Opposite its tilt motor, a drone's camera head turns on a short fixed stub, through which the head's wiring also passes. The stub is fitted from outside the supporting limb, after the head is in place. From the limb's outer seat, z 0 and positive toward the head, the limb has an 18.2 mm hole 2.5 mm deep, a spot face 26.5 mm across and three M1.6 threads evenly spaced on 22.6 mm. The head's bearing, 12 mm bore and 4 mm wide, lies at z 3.5 to 7.5 and must be free to slide along the stub, as the motor's side fixes the head endways. A guard tube of 8 mm outside diameter runs through. The load is 56 N across the stub, in damp air from -20 to 50 °C. Yearly: 4,000.

Pilot, journal and flange face must run true to each other, so I turn all three in one chucking, from 6061-T6.

The load hardly matters: 56 N acting 3 mm from the pilot bends the journal to about 1.3 MPa. Fits and the guard tube set the sizes instead. The bore is 8.1 mm. The journal is 11.98 mm, 0.02 mm under the bearing, so that the ring slides when limb and head expand differently. It ends at z 8, half a millimetre past the bearing.

An 18.16 mm pilot fills the limb's hole over its full 2.5 mm and stops 1 mm short of the bearing. The flange is 26.2 mm across and 1.8 mm thick, with three 1.8 mm holes that keep 0.9 mm of metal to the rim. Both mouths of the bore are chamfered, so that the tube enters easily.

The part in FreeCAD (millimetres):

```python
"""Idler shaft."""

import math
import FreeCAD as App
import Part
from FreeCAD import Vector

M16_CLEAR = 1.8
LEAD_IN = 0.3
FIT = 0.04  # off the pilot's diameter, as play in the limb's hole
SLIDE_FIT = 0.02


def ring_of(d, angles):
    return [(d / 2 * math.cos(math.radians(a)), d / 2 * math.sin(math.radians(a))) for a in angles]


HEAD_RIGHT = 54
IDLER_BEARING = (12, 18, 4)  # 6701
IDLER_HUB_X = (55, 69)
IDLER_WEB = 57.5
IDLER_PILOT_D = 18.2
IDLER_FLANGE = (26.2, 1.8)
IDLER_BORE = 8.1
IDLER_SCREWS = ring_of(22.6, (60, 180, 300))


def half_section(points):
    """A face through (diameter, position) points."""
    corners = [Vector(d / 2, 0, at) for d, at in points]
    return Part.Face(Part.makePolygon(corners + corners[:1]))


IDLER_LENGTH = IDLER_WEB - HEAD_RIGHT + IDLER_BEARING[2] + 0.5
IDLER_HOLES = [(-u, v) for u, v in IDLER_SCREWS]
IDLER_PILOT_L = IDLER_WEB - IDLER_HUB_X[0]
IDLER_JOURNAL = IDLER_BEARING[0] - SLIDE_FIT
IDLER_OUTSIDE = [
    (IDLER_FLANGE[0], -IDLER_FLANGE[1]),
    (IDLER_FLANGE[0], 0),
    (IDLER_PILOT_D - FIT, 0),
    (IDLER_PILOT_D - FIT, IDLER_PILOT_L - LEAD_IN),
    (IDLER_PILOT_D - FIT - 0.6, IDLER_PILOT_L),
    (IDLER_JOURNAL, IDLER_PILOT_L),
    (IDLER_JOURNAL, IDLER_LENGTH - LEAD_IN),
    (IDLER_JOURNAL - 0.6, IDLER_LENGTH),
]

inside = [
    (IDLER_BORE + 1, IDLER_LENGTH),
    (IDLER_BORE, IDLER_LENGTH - 0.5),
    (IDLER_BORE, 0.5 - IDLER_FLANGE[1]),
    (IDLER_BORE + 1, -IDLER_FLANGE[1]),
]
shaft = half_section(IDLER_OUTSIDE + inside).revolve(Vector(0, 0, 0), Vector(0, 0, 1), 360)
for x, y in IDLER_HOLES:
    shaft = shaft.cut(Part.makeCylinder(M16_CLEAR / 2, IDLER_FLANGE[1] + 2, Vector(x, y, -IDLER_FLANGE[1] - 1)))

result = shaft
Part.show(result)
```
